A greenhouse's sliding door leaf hangs from two wheels. This is the leaf's top member, which joins its two uprights and carries the wheels. 6,000 a year.

Datum: the leaf's top edge, at mid-width and mid-thickness.
- The uprights' inner edges are 534 mm apart, and the leaf is 22 mm thick. One 4.2 mm tapping screw comes through each upright, 20 mm below the top edge.
- A 6 mm pane enters from below.
- The wheels' axles are 20 mm above the top edge and 240 mm to each side. Each is a shoulder screw with an M6 thread and a lock nut; the face that it clamps to must be 9 mm in front of mid-thickness.
- The track's shelf passes 1 mm above the leaf and ends 3.4 mm in front of mid-thickness. Its hood hangs 20.7 mm in front.
- The leaf weighs 5 kg, at times all on one wheel.

The track's shelf covers most of the leaf's top, so the wheels can only be reached from the front. I extrude the rail in 6063-T6 with a fin that rises from its front face and passes between shelf and hood.

The fin is 2 mm thick, with its back 9 mm in front of mid-thickness, where the wheels' washers bear. It ends 9 mm above the axles. Two holes of 6.2 mm take the M6 threads. If one wheel carries the whole 50 N, 7.6 mm from the fin's middle, that bends the fin by 380 Nmm. Over some 30 mm of its length this is about 19 MPa.

Below, the rail is a 40 x 22 mm box with walls of 1.3 mm. A groove 6.5 mm wide and 12 mm deep takes the pane. A screw port on the box's centre line runs right through, so both uprights are screwed to sawn ends without drilling or tapping.

The model, in OpenSCAD:

```openscad
// Door top rail. The origin is the box's centre, 20 mm below the leaf's top edge; x up, y to the front, z along the rail.

$fn = 96;

HEAD_Z = 1927;  // centre line of door header
WALL = 1.3;
LIP = 2;
GROOVE = 6.5;
PORT = 3.3;
LEAF_W = 610;
STILE = 38;
DOOR_T = 22;
DOOR_RAIL = 40;
REBATE = 12;
SHELF_Z = HEAD_Z - 39;
AXLE_Z = HEAD_Z - 20;
AXLE_X = 240;
AXLE_HOLE = 6.2;

DOOR_TOP = SHELF_Z - 1;
RAIL_Z = DOOR_TOP - DOOR_RAIL / 2;
LENGTH = LEAF_W - 2 * STILE;

eps = 0.01;

// A rectangle from corner to corner.
module rect(x0, x1, y0, y1) {
    translate([x0, y0]) square([x1 - x0, y1 - y0]);
}

// Box with the pane's groove below; the fin for the wheels is added further down.
module box_section() {
    edge = -DOOR_RAIL / 2;
    difference() {
        union() {
            difference() {
                square([DOOR_RAIL, DOOR_T], center = true);
                square([DOOR_RAIL - 2 * WALL, DOOR_T - 2 * WALL], center = true);
            }
            rect(edge, edge + REBATE + WALL, -GROOVE / 2 - WALL, GROOVE / 2 + WALL);
        }
        rect(edge - eps, edge + REBATE, -GROOVE / 2, GROOVE / 2);
    }
    square([WALL, DOOR_T], center = true);
}

module rail_section() {
    // Screw port, open over 60 degrees.
    difference() {
        union() {
            box_section();
            circle(d = PORT + 2 * LIP + 0.1);
        }
        circle(d = PORT);
        rect(0, PORT + LIP / 2, -PORT / 4, PORT / 4);
    }

    rect(DOOR_RAIL / 2 - WALL, AXLE_Z - RAIL_Z + 9, DOOR_T / 2 - LIP, DOOR_T / 2);
}

module holes() {
    for (z = [-AXLE_X, AXLE_X])
        translate([AXLE_Z - RAIL_Z, DOOR_T / 2 + 0.5, z])
            rotate([90, 0, 0])
                cylinder(d = AXLE_HOLE, h = LIP + 1);
}

difference() {
    linear_extrude(LENGTH, center = true) rail_section();
    holes();
}
```
